Inside the turret of a desktop robot arm, one side of the upper arm turns on a fixed upright. Design that upright. Datum: the turning axis at the top of the turret's floor, x ahead, z up.

The arm pivots on an M3 screw at x 14, z 20, which turns with the arm. The 3 mm floor has two slots, 3.2 mm wide: one 9.9 long with its middle at x 17.65, one 7.9 long at x -18.65. Cross walls, 3 mm thick, have their inner faces at x ±23.5, each with an upright slot of 3.2 x 10.2 mm, its middle at z 6.5. The walls end at z 16.

A servo horn lies across the floor under the upright. It is 6.8 mm wide at x 0, and its screw head reaches z 2.1.

Allow 25 N in any direction in the upright's plane. 200 a year; used in dry classrooms and often taken apart.

All the slots are 3.2 mm wide, so the upright is a 3 mm board, laser-cut from MDF. It drops into the floor and is then trapped by the cross walls, with no screws of its own.

Two feet, 9.7 and 7.7 mm long, go through the floor, and a tab 10 mm high goes into each wall. Each corner has a 0.5 mm lead-in, which helps when several tabs must find their slots at once.

The body fills the 47 mm between the walls and is level with their tops at 16 mm. Only round the pivot does it rise, to about 26 mm, so the 3.2 mm hole keeps at least 3.7 mm of board all round. At 25 N the pressure in the hole is 25 / (3 x 3) = 2.8 MPa.

Below, a cut-out 15 mm wide and 3.9 mm high bridges the horn and clears its screw head by 1.8 mm.

The part in CadQuery (millimetres):

```python
"""Pivot support. Stands on the floor between the cross walls and carries the left upper arm.

Drawn lying flat: x is ahead, y is up from the top of the floor (the brief's z), and z is the board's thickness.
"""

import cadquery as cq

T = 3  # each batch is gauged, 3 to 3.2, and the slots follow it
LEAD_IN = 0.5  # on the corners of every tab
CLEAR = 3.2  # M3 clearance
SERVO_EAR_T = 2.5
SERVO_UP = 7.2
SERVO_TOP = SERVO_UP + 4.3
HORN_SEAT = SERVO_TOP + 3.4  # underside of the horn's arm
FOOT_H = 4.5
POST_L = 20
DECK_TOP = FOOT_H + POST_L
BASE_SERVO_Z = DECK_TOP - T - SERVO_EAR_T
FLOOR_TOP = BASE_SERVO_Z + HORN_SEAT
FLOOR_Z = FLOOR_TOP - T
WALL_Z = FLOOR_Z - T
CROSS_X = 25
CROSS_H = 19
CROSS_MID = T + CROSS_H / 2
FLOOR_L = 45
SUPPORT_TAB = 10
SUPPORT_FEET = [(12.8, FLOOR_L / 2), (-FLOOR_L / 2, -14.8)]
SHOULDER_X, SHOULDER_H = 14, 26
SHOULDER = (SHOULDER_X, WALL_Z + SHOULDER_H)


def outline(*corners):
    """A polygon; a third number rounds that corner."""
    board = cq.Workplane("XY").polyline([corner[:2] for corner in corners]).close().extrude(T)
    for x, y, radius in (corner for corner in corners if len(corner) == 3):
        board = board.edges("|Z").edges(cq.selectors.NearestToPointSelector((x, y, T / 2))).fillet(radius)
    return board


def tabs(length, width):
    """A bar whose ends are tabs, with a lead-in on each corner."""
    return cq.Workplane("XY").box(length, width, T, centered=(True, True, False)).edges("|Z").chamfer(LEAD_IN)


end, top, pivot = CROSS_X - T / 2, CROSS_H - T, (SHOULDER_X, SHOULDER[1] - FLOOR_TOP)
support = outline((-end, 0), (end, 0), (end, top - 1, 2), (16.8, 27.6, 5), (10, 24.6, 5), (7, top, 5), (-end, top))
support = support.union(tabs(2 * (end + T), SUPPORT_TAB).translate((0, WALL_Z + CROSS_MID - FLOOR_TOP, 0)))
for start, stop in SUPPORT_FEET:
    support = support.union(tabs(stop - start, 2 * T).translate(((start + stop) / 2, 0, 0)))
support = support.cut(cq.Workplane("XY").rect(15, 7.8).extrude(T))  # bridges the horn
support = support.cut(cq.Workplane("XY").pushPoints([pivot]).circle(CLEAR / 2).extrude(T))

result = support
```
